- Front end of a syringe holder: it catches the thrust of a syringe at 8.27 MPa on a 40 mm bore, 10.4 kN forward.
- Air gathers in the syringe's cone, and staff must see it there.
- Datum: where the holder's 44 mm bore would start to narrow if the corner were sharp. A 12 mm radius rounds it, so the seat is straight only from 40.8 mm across.
- The holder is clear polycarbonate. It narrows at 30 degrees to the axis down to 34 mm, then runs straight to 21.8 mm. Its outside tapers at 45 degrees from 60 mm across at 9.3 mm to 35 mm at that end. The nose is put in from behind and stays.
- The syringe's cone, 45 degrees to the axis, runs from 43.8 mm across at 0.6 mm to a 10 mm spout at 17.5 mm. A 10 mm radius rounds its rear corner, so the cone is straight from 37.9 mm across.
- The spout's tip is at 76 mm. Its last 30 mm stay free for the tubing.
- People lean on this end with 150 N.
- Contrast medium, disinfectant, a new syringe for every patient. 150 a year.

The piece has to be seen through and carry 10.4 kN, so it is polycarbonate, like the holder it is bonded into. It is smoked, turned from rod, bored and polished inside and out, then annealed before it is bonded: the stress that the tools leave would let adhesive and disinfectant craze it.

The outside narrows from a 40 mm rim at 30 degrees to a 33.9 mm neck, so thrust wedges it into its seat and the bond only keeps it in place. The seat bears on 349 mm² across the axis, or 30 MPa.

The inside is a 45 degree cone from 38 to 11 mm, on which the syringe's own cone bears. The two angles help each other: the seat presses inward with 18 kN, the syringe outward with 10.4, so the nose is squeezed at its seat. Ahead of the seat it is stretched: nearly half the thrust, 5 kN, bears on the cone there and pulls on the neck's 311 mm² with 16 MPa. Polycarbonate yields at about 60.

In front it tapers at 45 degrees to 18 mm and ends 32 mm from the datum, which leaves 44 mm of spout for the tubing. The 11 mm hole clears the spout by half a millimetre all round.

The model, in CadQuery:

```python
"""Nose retainer. Smoked but see-through, so that air in the syringe's cone shows; it is bonded from inside into the seat of the holder, here called the jacket.

z points forward, and the brief's datum lies at z = 528.7 (SEAT_Z).
"""

import math
import cadquery as cq

LEAD_IN = 0.5
JACKET_D = 60
JACKET_BORE = 44
JACKET_SHOULDER = 538
NOSE_D = 18
NOSE_END = 561
SEAT_Z = 528.7
SEAT_ANGLE = 30
NOSE_RIM_D = 40
NOSE_NECK_D = 34
SPOUT_D = 10


def half_section(*points):
    """Half the section of a turned piece from (diameter, z) corners."""
    return cq.Workplane("XZ").polyline([(d / 2, z) for d, z in points]).close()


def seat_z(d, base_d, base_z):
    """Where a seat has narrowed to d."""
    return base_z + (base_d - d) / 2 / math.tan(math.radians(SEAT_ANGLE))


def cone_z(d, base_d, base_z):
    """Where a cone of 45 degrees has narrowed to d."""
    return base_z + (base_d - d) / 2


NOSE_Z, NOSE_MOUTH_D, NOSE_HOLE = seat_z(NOSE_RIM_D, JACKET_BORE, SEAT_Z), NOSE_RIM_D - 2, SPOUT_D + 1


def nose_retainer_section():
    neck = NOSE_NECK_D - 0.1
    return half_section(
        (NOSE_MOUTH_D, NOSE_Z),
        (NOSE_RIM_D, NOSE_Z),
        (neck, seat_z(neck, JACKET_BORE, SEAT_Z)),
        (neck, cone_z(neck, JACKET_D, JACKET_SHOULDER)),
        (NOSE_D, cone_z(NOSE_D, JACKET_D, JACKET_SHOULDER)),
        (NOSE_D, NOSE_END - LEAD_IN),
        (NOSE_D - 2 * LEAD_IN, NOSE_END),
        (NOSE_HOLE, NOSE_END),
        (NOSE_HOLE, cone_z(NOSE_HOLE, NOSE_MOUTH_D, NOSE_Z)),
    )


result = nose_retainer_section().revolve(360, (0, 0, 0), (0, 1, 0))
```
